Watertight (IP67) box under a LiDAR. Datum: its front lower edge, on the centre line; sizes run back and up.

- Support: flat plate 32 × 83 mm beneath, flush in front; M4 threads 27 and 47 back, screwed from inside.
- LiDAR plate: leans 20 degrees forward, underside centre 29 back, 45.2 up. M2.5 screws ±35.1 across, 23 before and 28 behind centre. Its O-ring groove, 2 wide, runs 64 × 60, its middle line from 29.3 before centre to 30.8 behind.
- Rear cover: 74 × 49, centred 28.5 up on the rear face, 103 back. Its plug needs an opening 71 × 44 with 10 mm corners; M2.5 screws at ±34.3, ±20.8.
- Board: 58 × 36, 33 back, 13 up; M2.5 at ±19.2, ±11.
- Socket: M12 in front, 20 aside, 16.8 up.
- Cable bridge: M2.5 at ±27, 96.5 back, on a roof 56.5 up.
- Landing: 750 N from the LiDAR.
- 300 a year.

Three sealing faces at different angles must stay true to each other, so the box is milled from one block of 6061-T6, with no joints beyond those the brief needs. It is 76 × 103 × 56.5 mm.

The roof slopes at 20 degrees in front to seat the LiDAR plate directly. A well cut from above, 61 × 53 mm, leaves a 3 mm front wall, just enough for the 2 mm O-ring groove to run on. Its side walls are 7.5 mm, which gives the plate's screws blind threads.

A second pocket from the rear meets the well. Its side walls are 2.5 mm; the 10 mm corners leave metal for the cover's screws. The roof there is 6 mm thick, so the bridge's threads end 1 mm short of the inside and cannot leak.

The board stands on four posts, 6.5 mm high. Fifteen channels, 4 mm deep, run along the underside; they save mass, add cooling surface and leave a 2.5 mm floor.

The model, in build123d:

```python
"""Module housing. The brief's datum, the front lower edge, lies at y = -3, z = 153.5; y runs back, z up."""

from math import acos, cos, radians, sin, tan
from build123d import *

socket_d = 12
shoe_screws = (24, 44)
housing_x, housing_y, housing_z, roof_z, ridge_y, lean, housing_corner = 38, (-3, 100), 153.5, 210, 57, 20, 2.5
channels, channel_pitch, channel_w, channel_depth = 15, 5, 2.5, 4
flank_groove = (3.5, 157, 187)  # y, from, to
room_z, room_top, room_x, well_x, well_y, room_y = 160, 204, 35.5, 30.5, (0, 53), (46, 60)
module_socket = (20, 170.3)
module_board_y = 30
module_board_z = 166.5
module_board_holes = [(x, y) for x in (-19.2, 19.2) for y in (-11, 11)]
cover_z = (room_z + room_top) / 2
cover_screws = [(x, y) for x in (-34.3, 34.3) for y in (-20.8, 20.8)]
room_corner = 10
screw_ring_seat = (6.4, 0.78)
lidar_y = 25
seat_t = 3
seat_screws = [(x, y) for x in (-35.1, 35.1) for y in (-23, 28)]
bridge_y = 93.5
bridge_screw_x = 27
pitches = {2: 0.4, 2.5: 0.45, 3: 0.5, 4: 0.7, 6: 1}
clearance = {2: 2.2, 2.5: 2.9, 3: 3.4, 4: 4.5}
UP, DOWN = (Align.CENTER, Align.CENTER, Align.MIN), (Align.CENTER, Align.CENTER, Align.MAX)
sides = (-1, 1)


def facing(origin, normal, x_dir=None):
    return Plane(origin=origin, x_dir=x_dir, z_dir=normal).location


def on(place, points, z=0):
    return [place * Pos(x, y, z) for x, y in points]


seat = Pos(0, lidar_y, roof_z - (ridge_y - lidar_y) * tan(radians(lean)) + seat_t / cos(radians(lean))) * Rot(lean, 0, 0)
housing_front = facing((module_socket[0], housing_y[0], module_socket[1]), (0, -1, 0), (1, 0, 0))
housing_back = facing((0, housing_y[1], cover_z), (0, 1, 0), (-1, 0, 0))


def hole(d, depth):
    Cylinder(d / 2, depth, align=DOWN, mode=Mode.SUBTRACT)


def core_hole(size, depth):
    """Diameter and depth of the drill for a blind thread."""
    return size - pitches[size], depth + 3 * pitches[size]


def tapped(size, depth):
    hole(size, depth)
    hole(*core_hole(size, depth))


def bottomed(size, depth):
    """A blind thread in a sealed wall, on a short flat-bottomed hole."""
    hole(size, depth)
    hole(size - pitches[size], depth + 1.6 * pitches[size])


def outline(points):
    """A face through corners (x, y) or (x, y, radius)."""
    stops = []
    for before, (x, y, *r), after in zip(points[-1:] + points, points, points[1:] + points[:1]):
        here = Vector(x, y)
        a, b = (Vector(*before[:2]) - here).normalized(), (Vector(*after[:2]) - here).normalized()
        half = acos(a.dot(b)) / 2
        stops.append([here + a * (r[0] / tan(half)), here + (a + b).normalized() * (r[0] / sin(half) - r[0]), here + b * (r[0] / tan(half))] if r else [here])
    edges = [Edge.make_three_point_arc(*s) for s in stops if len(s) == 3]
    edges += [Edge.make_line(s[-1], t[0]) for s, t in zip(stops, stops[1:] + stops[:1]) if (s[-1] - t[0]).length > 1e-6]
    face = Face(Wire(edges))
    return face if face.normal_at().Z > 0 else -face


def mirrored(half):
    """The corners of a whole outline from those of its +x half."""
    return half + [(-x, *rest) for x, *rest in half[::-1]]


channel_xs = [channel_pitch * (k - channels // 2) for k in range(channels)]
seat_thread = 5.5
cover_thread = 6
module_board_thread = 5.3
bridge_thread = 4.3

front, rear = housing_y
with BuildPart() as housing:
    extrude(Pos(0, 0, housing_z) * outline(mirrored([(housing_x - housing_corner, front), (housing_x, front + housing_corner), (housing_x, rear)])), amount=roof_z - housing_z)
    split(bisect_by=Plane(seat).offset(-seat_t), keep=Keep.BOTTOM)
    with Locations([(x, (front + rear) / 2, housing_z) for x in channel_xs]):
        Box(channel_w, rear - front, channel_depth, align=UP, mode=Mode.SUBTRACT)
    with BuildSketch(*[Plane((s * housing_x, flank_groove[0], sum(flank_groove[1:]) / 2), (0, 0, 1), (s, 0, 0)) for s in sides]):
        SlotOverall(flank_groove[2] - flank_groove[1], 2)
    extrude(amount=-0.5, mode=Mode.SUBTRACT)

    # inside
    with BuildSketch(Plane.XY.offset(room_z)):
        with Locations((0, sum(well_y) / 2)):
            RectangleRounded(2 * well_x, well_y[1] - well_y[0], 6.5)
    extrude(amount=roof_z - room_z, mode=Mode.SUBTRACT)
    for half, y, z in ((room_x, room_y[1], room_z), (well_x, room_y[0], module_board_z)):
        with BuildSketch(Plane.XZ.offset(-y)):
            with Locations((0, (z + room_top) / 2)):
                RectangleRounded(2 * half, room_top - z, room_corner)
        extrude(amount=y - rear, mode=Mode.SUBTRACT)
    chamfer(housing.faces().filter_by(Axis.Y).sort_by(Axis.Y)[-1].inner_wires()[0].edges(), 0.4)
    with Locations(on(Pos(0, module_board_y, room_z), module_board_holes)):
        Cylinder(3, module_board_z - room_z, align=UP)
    with Locations(on(Pos(0, module_board_y, module_board_z), module_board_holes)):
        tapped(2.5, module_board_thread)
    with Locations([(0, y, room_z) for y in shoe_screws]):
        hole(clearance[4], room_z - housing_z)
        hole(*screw_ring_seat)
    with Locations(on(seat, seat_screws, -seat_t)):
        tapped(2.5, seat_thread)
    with Locations(on(housing_back, cover_screws)):
        tapped(2.5, cover_thread)
    with Locations([(s * bridge_screw_x, bridge_y, roof_z) for s in sides]):
        bottomed(2.5, bridge_thread)
    with Locations(housing_front):
        hole(socket_d, well_y[0] - front + 1)

result = housing.part
```
